Vacuum for a robot's gripper leaves a round aluminium collar through two short pipes, each of which carries a suction hose.

Along each pipe, measured outward from the wall of the collar's inner channel:
- 0 to about 18 mm: a plain 38.1 mm bore through the collar's wall. The pipe starts at the channel's wall.
- From 154 mm: a clamp-on hose cuff, 50 mm long, with a 38 mm bore, which needs 36 mm of grip.

Further needs:
- Airtight at 0.6 bar below the room's pressure.
- Beyond the hoses the line narrows to 28 mm, and the two pipes share its flow.
- A fitter may pull on the hose with 300 N, sideways.
- It moves with the arm, so weight counts. Indoors, 5 to 40 °C.
- 800 a year.

Both neighbours take a 38 mm outside diameter, so a plain tube does it, with at most a skim at the collar's end. Its length is 154 + 36 = 190 mm. That leaves the wall and the material.

With a 3 mm wall the bore is 32 mm. Two of them give 1,610 mm², over twice the 616 mm² of the narrowest place, so the pipes don't choke the flow. A 300 N pull on the hose acts at the cuff's outer end, 154 + 50 - 18 = 186 mm from the collar: 300 × 186 / 2,680 mm³ = 21 MPa, little for 6061-T6. The vacuum itself hardly loads the wall.

The pipe is glued into the collar, and at 38.0 mm the 0.1 mm of play leaves room for the adhesive. Stock tube isn't that exact: drawn tube of this size may be about 0.1 mm over, which takes up all the play, and extruded tube more. So the tube is bought drawn, and a pipe that won't enter a 38.05 mm ring has its first 20 mm skimmed to 38.0 mm. Tube that is 0.1 mm under stays as it is, so the adhesive must fill up to 0.2 mm of play. Aluminium tube is sawn to length, skimmed where it needs it, tumbled so that no burr cuts the cuff, and anodised.

The model, in FreeCAD:

```python
"""Collar pipe."""

import FreeCAD as App
import Part
from FreeCAD import Vector

COLLAR_PIPE = (38, 3, 190)


def barrel(d, z0, z1, bore=0):
    solid = Part.makeCylinder(d / 2, z1 - z0, Vector(0, 0, z0))
    if bore:
        solid = solid.cut(Part.makeCylinder(bore / 2, z1 - z0, Vector(0, 0, z0)))
    return solid


result = barrel(COLLAR_PIPE[0], 0, COLLAR_PIPE[2], bore=COLLAR_PIPE[0] - 2 * COLLAR_PIPE[1])
Part.show(result)
```
